- Job: a cross wall in the narrow welded hull of a tracked carrier. It stiffens the hull where the track frames' arms join it, and lets cables through.
- Datum: the middle of the floor's upper face.
- Hull walls: inner faces 144 mm to each side. Hull top: underside at 273 mm. All are welded to this wall.
- A weld seam runs along both bottom corners of the hull and needs about 10 mm of room.
- Arms: tubes 60 wide and 120 high, welded outside the hull walls, centred 90 mm up and at most 15 mm ahead of or behind this wall.
- Load: up to 19 kN under a track, 125 mm outside the hull wall; at worst all of it reaches one bulkhead.
- Cables pass at 235 mm through a bought snap-in rubber plate, made for a 250 x 40 mm cut-out with 8 mm corners in a 6 mm wall.
- Wet, dirty surroundings. 240 a year.

The wall must resist 19 kN x 0.125 m = 2.4 kN m of bending in its own plane, and still have a wide cable window.

I cut it by laser from 6 mm S355, the thickness that the cable plate snaps into. It is a flat 288 x 273 mm sheet that touches both walls, floor and top, so it can be welded all round without folded edges.

The window sits high, from 215 to 255 mm, so the wall behind the arms stays whole. Taking only the 215 mm below the window, the section modulus is 6 x 215² / 6 = 46,200 mm3 and the stress 52 MPa. The 18 mm strip above the window isn't counted.

The two lower corners are cut off by 10 mm to clear the hull's seams. The window's 8 mm corners suit the rubber plate and also soften the notch.

CAD program (CadQuery, mm):

```python
"""Bulkhead, drawn lying flat: x runs across the hull, and y is the height over the floor's upper face.

The heights in the constants are over the ground, which lies 110 mm below that face.
"""

import cadquery as cq

HULL_X = 150
HULL_HIGH = 383
HULL_T = 6
HULL_IN = HULL_X - HULL_T
FLOOR_Z = 105
FLOOR_T = 5
FLOOR_TOP = FLOOR_Z + FLOOR_T
BULKHEAD_T = 6
WINDOW_W, WINDOW_H, WINDOW_R, WINDOW_Z = 250, 40, 8, 345  # cable way in a bulkhead
FROM_FOOT = (True, False, False)

window = (
    cq.Workplane("XY")
    .center(0, WINDOW_Z - FLOOR_TOP)
    .rect(WINDOW_W, WINDOW_H)
    .extrude(BULKHEAD_T)
    .edges("|Z")
    .fillet(WINDOW_R)
)

bulkhead = (
    cq.Workplane("XY")
    .box(2 * HULL_IN, HULL_HIGH - FLOOR_TOP, BULKHEAD_T, centered=FROM_FOOT)
    .faces("<Y")
    .edges("|Z")
    .chamfer(10)  # clears the floor's seam
    .cut(window)
)

result = bulkhead
```
